A post on a robot's forearm holds up the welding hose. The post needs a base on the plastic saddle that is strapped to the arm. z = 0 is the top of the saddle's bosses, x runs along the arm.
- Saddle: two Ø12 bosses at x = ±15, with M5 inserts 7 mm deep.
- A steel strap, 14 mm wide, crosses between the bosses. Its top is at z = −6.2; it must stay free to be tightened.
- Post: Ø12 shoulder with an M8 stud 10 mm long, upright at x = 0.
- The hose pulls along x with up to 100 N, 122 mm above the bosses.
- Oil and spatter.
- 1,000 a year.

The base has to bridge the strap, so it is a small beam: 44 × 16 × 10 mm, resting on the two bosses. The long side lies along the arm, the way the hose pulls.

Ten millimetres of height suits the post's stud, which fills the M8 thread and ends flush, clear of the strap. With the post's shoulder on top, the pull makes 100 × 112 = 11,200 N·mm. Half of it goes to each side. At the threaded hole 8 mm of width are left, or 133 mm³, so the stress is 42 MPa. 6061-T6 has plenty in hand, and holds a thread that plastic wouldn't.

Two 5.5 mm holes take M5 × 16 screws, which reach 6 mm into the inserts. The pull loads one of them with about 400 N.

It is milled from bar, with 6 mm corners, and anodised.

CAD program (build123d, mm):

```python
"""Post foot."""

from collections import namedtuple
from build123d import *

PITCH = {2: 0.4, 2.5: 0.45, 3: 0.5, 4: 0.7, 5: 0.8, 6: 1, 8: 1.25, 10: 1, 12: 1, 14: 1.5}
CLEAR = {2.5: 2.9, 3: 3.4, 4: 4.5, 5: 5.5, 6: 6.6, 8: 9}
POST_FOOT_L = 44
POST_FOOT_W = 16
POST_FOOT_H = 10
POST_SCREWS = [(-15, 0), (15, 0)]


def below(z):
    return Plane((0, 0, z), (1, 0, 0), (0, 0, -1))


Holes = namedtuple("Holes", "name face places d depth how blind head sink", defaults=("drill", False, None, None))


def core_depth(holes):
    """How deep the tap drill's full diameter goes."""
    return holes.depth + 3 * PITCH[holes.d]


def drill(*groups):
    """Cuts groups of holes into the part that is being built."""
    for holes in groups:
        d, depth = holes.d, holes.depth
        mouth = [(d, 0)]
        if holes.head:
            mouth = [(holes.head[0], 0), (holes.head[0], -holes.head[1]), (d, -holes.head[1])]
        if holes.sink:
            mouth = [(holes.sink, 0), (d, (d - holes.sink) / 2)]
        floor = [(0, -depth)]
        if holes.blind and holes.how == "tap":
            core = d - PITCH[d]
            floor = [(core, -depth), (core, -core_depth(holes)), (0, -core_depth(holes) - 0.18 * core)]
        if holes.blind and holes.how == "ream":
            floor = [(d - 0.2, -depth), (d - 0.2, -depth - 0.6), (0, -depth - 0.6 - 0.18 * (d - 0.2))]
        outline = Wire.make_polygon([(across / 2, 0, z) for across, z in [(0, 0), *mouth, (d, -depth), *floor]])
        with Locations(*[holes.face.location * Pos(*place) for place in holes.places]):
            add(Solid.revolve(Face(outline), 360, Axis.Z), mode=Mode.SUBTRACT)


def post_foot_plan():
    with BuildSketch() as plan:
        RectangleRounded(POST_FOOT_L, POST_FOOT_W, 6)
    return plan.sketch


def post_foot_holes():
    return [Holes("post", below(0), [(0, 0)], 8, POST_FOOT_H, "tap"), Holes("saddle screws", below(0), POST_SCREWS, CLEAR[5], POST_FOOT_H)]


with BuildPart() as piece:
    extrude(post_foot_plan(), POST_FOOT_H)
    drill(*post_foot_holes())

result = piece.part
```
